- Covers a small loudspeaker on the front of an exhibition robot, and clamps it in place.
- Datum: the flat round face that it sits on, 74 across.
- The loudspeaker is 57 across. Its rim lies flush with that face and is 5 wide; the cone inside must stay free to move.
- Four holes for 2.2 mm tapping screws lie on radius 32.2, at 45° to upright.
- Fingers must not reach the cone, and speech must pass.
- It is seen from close by and should look designed. White.
- Two a year, no tooling.

For two a year I print it in PA12 powder, where a pattern of slots costs nothing extra.

It is a disc of 72 mm, 1 mm inside its seat all round, and 4 mm thick with a 1.5 mm rounded edge. A recess of 49 mm, 1.5 mm deep, keeps the back off the cone. Six pads on the face outside it press on the speaker's rim, and four screws hold the grille down. Their heads sink 1 mm.

The pads are 0.4 mm high. The rim is flush with the seat, so a flat back would not squeeze it, and with the speaker's recess printed 0.2 mm too deep the speaker would rattle. The pads still have 0.2 mm of squeeze left then. They stand between the ends of the outer slots, each 5 mm wide and from 25 to 28 mm out from the centre. The screws pull the grille's edge down outside them; a gap of up to 0.4 mm may stay under it.

The pattern is a 6 mm centre hole and three rings of six curved slots, with the middle ring turned by 30°. At 3.6 mm wide, the slots keep fingers out. Webs of 4.4 mm stand between the rings.

The outer ring lies over the speaker's rim and only completes the look. The inner two and the centre hole open about 450 mm², a quarter of the cone's area.

CAD program (FreeCAD, mm):

```python
"""Lower grille."""

import math
import FreeCAD as App
import Part
from FreeCAD import Vector


def sin(degrees):
    return math.sin(math.radians(degrees))


def cos(degrees):
    return math.cos(math.radians(degrees))


def ring_of(radius, count, start=0):
    return [(radius * cos(start + 360 * k / count), radius * sin(start + 360 * k / count)) for k in range(count)]


CLEAR = {2: 2.4, 2.2: 2.5, 2.9: 3.3, 3: 3.4, 3.5: 4, 4: 4.5, 4.2: 4.5, 5: 5.5, 6: 6.6, 8: 9}
GRILLES = ((-156, 84), (-385, 72))
SPEAKER_D = 57
GRILLE_T = 4
POD_D = 100


def holes(places, d, depth, start=0):
    """A hole under each screw's seat, from start to depth; a negative start lies above the seat."""
    return [Part.makeCylinder(d / 2, depth - start, place - Vector(0, 0, depth)) for place in places]


def skin_band(inner, outer, angles, limits):
    a, b = angles
    low, high = limits

    def arc(r, *turns):
        return Part.Arc(*[Vector(r * sin(t), -r * cos(t), low) for t in turns]).toShape()

    def point(r, t):
        return Vector(r * sin(t), -r * cos(t), low)

    wire = Part.Wire([
        arc(inner, a, (a + b) / 2, b),
        Part.LineSegment(point(inner, b), point(outer, b)).toShape(),
        arc(outer, b, (a + b) / 2, a),
        Part.LineSegment(point(outer, a), point(inner, a)).toShape(),
    ])
    return Part.Face(wire).extrude(Vector(0, 0, high - low))


def grille_screws(d):
    return [Vector(x, y, GRILLE_T - 1) for x, y in ring_of(d / 2 - 3.8, *((6, 30) if d == POD_D else (4, 45)))]


def grille_blank(d):
    blank = Part.makeCylinder(d / 2, GRILLE_T)
    rim = [e for e in blank.Edges if abs(e.CenterOfMass.z - GRILLE_T) < 1e-6]
    blank = blank.makeFillet(1.5, rim)
    blank = blank.cut(Part.makeCylinder((SPEAKER_D - 8) / 2, 1.5))
    blank = blank.cut(holes(grille_screws(d), CLEAR[2.2], 4))
    return blank.cut(holes(grille_screws(d), 4.6, 0, -2))


def make_lower_grille():
    part = grille_blank(GRILLES[1][1])
    part = part.cut(Part.makeCylinder(6 / 2, GRILLE_T))
    for radius, start in ((10, 0), (18, 30), (26, 0)):
        part = part.cut([skin_band(radius - 1.8, radius + 1.8, (start + a + 100 / radius + 3, start + a + 57 - 100 / radius), (0, GRILLE_T)) for a in range(0, 360, 60)])
    pads = [skin_band(25, 28, (a - 5.5, a + 5.5), (-0.4, 0)) for a in range(0, 360, 60)]  # pads between the outer slots' ends press on the speaker's rim
    return part.fuse(pads).removeSplitter()


result = make_lower_grille()
Part.show(result)
```
